A controller box is a tube-shaped body clamped between a back plate and a front cover. One of these pieces seals each of the two joints against dust and wiping water.

- Outline of all three neighbours: 216 × 64, corner radius 3. Sizes count from its centre.
- Body's end face: walls 2 thick on the long sides and 2.4 on the ends, widened round four screw grooves at (±102, ±23.5), which are open toward the ends.
- Round each groove a metal pad 6.4 wide stands 1.5 proud and meets the plate or cover, so the joint's gap is always 1.5.
- At least 6 of the plate's or cover's edge is free all round.
- The joint is opened for repairs, and the piece must stay in place meanwhile.
- 480 a year.

A flat gasket would slip off 2 mm walls as soon as the joint is opened. So the piece is a frame with two jobs: a band outside that holds it, and a web inside that seals.

The band is 1 mm thick and 9 mm wide. It covers 6 mm of the plate's or cover's edge, spans the 1.5 mm gap and laps the body by 1.5 mm, which also hides the joint. With an inside of 216 × 64, the very size of the plate and cover, nothing would stretch it and it could slip off when the joint is opened. So the inside is moulded at 213 × 63, about 1.5 % smaller, and the band is stretched on. Each corner and its screw cut-out lie further in together, by 1.5 mm along the frame and 0.5 mm across it, so that the stretch brings the cut-outs to their pads. The lap is just as tight on the body, and is eased over its edge by hand.

The web follows the body's end face and is 1.9 mm thick. The pads stop the joint at 1.5 mm, so it is squeezed by 21 % however hard the screws are drawn. Its cut-outs are 0.3 mm wider than the pads, so no rubber gets under the metal.

It is moulded in soft NBR of 50 Shore A, in a mould that parts at the middle of the web. The same piece, turned over, fits both joints.

The model, in CadQuery:

```python
"""Sealing frame. A band round the joint, with a web inside it that is squeezed on the body's end face; 50 Shore A."""

import cadquery as cq

STRETCH_L, STRETCH_H = 3, 1  # the frame is moulded this much smaller than plate and cover, so that it grips their edge
BOX_L = 216 - STRETCH_L
BOX_H = 64 - STRETCH_H
BOX_R = 3
BOX_WALL, BOX_END_WALL, BOX_PORT_R, BOX_PAD_D = 2, 2.4, 4.8, 6.4
PORT_Y, PORT_Z = 102 - STRETCH_L / 2, 23.5 - STRETCH_H / 2  # stretched on, the cut-outs come to 102 and 23.5
BOX_PORTS = [(y, z) for y in (-PORT_Y, PORT_Y) for z in (-PORT_Z, PORT_Z)]  # the cover's screws lie in open grooves
BASE_T = 6
SEAL_T = 1.9
SEAL_GAP = 1.5
BAND_W = 9
BAND_T = 1


def box_outline(height, grow=0):
    return (
        cq.Workplane("XY")
        .rect(BOX_L + 2 * grow, BOX_H + 2 * grow)
        .extrude(height)
        .edges("|Z")
        .fillet(BOX_R + grow)
    )


def screw_grooves(width):
    """From each of the cover's screws out through the end wall."""
    length = BOX_L / 2 - PORT_Y
    mid_y = PORT_Y + length / 2
    return (
        cq.Workplane("XY")
        .pushPoints(BOX_PORTS)
        .circle(width / 2)
        .extrude(SEAL_T)
        .pushPoints([(y, z) for y in (-mid_y, mid_y) for z in (-PORT_Z, PORT_Z)])
        .rect(length, width)
        .extrude(SEAL_T)
    )


def box_room():
    """The body's hollow: its walls step in round the four screw grooves."""
    inner_y, inner_z = BOX_L / 2 - BOX_END_WALL, BOX_H / 2 - BOX_WALL
    return (
        cq.Workplane("XY")
        .rect(2 * inner_y, 2 * inner_z)
        .extrude(SEAL_T)
        .cut(screw_grooves(2 * BOX_PORT_R))
        .edges("|Z and (<X or >X)")
        .fillet(0.8)
    )


band = box_outline(BAND_W, BAND_T).cut(box_outline(BAND_W))
web = (
    box_outline(SEAL_T, BAND_T / 2)
    .cut(box_room())
    .cut(screw_grooves(BOX_PAD_D + 0.3))
    .translate((0, 0, BASE_T - (SEAL_T - SEAL_GAP) / 2))
)

result = band.union(web)
```
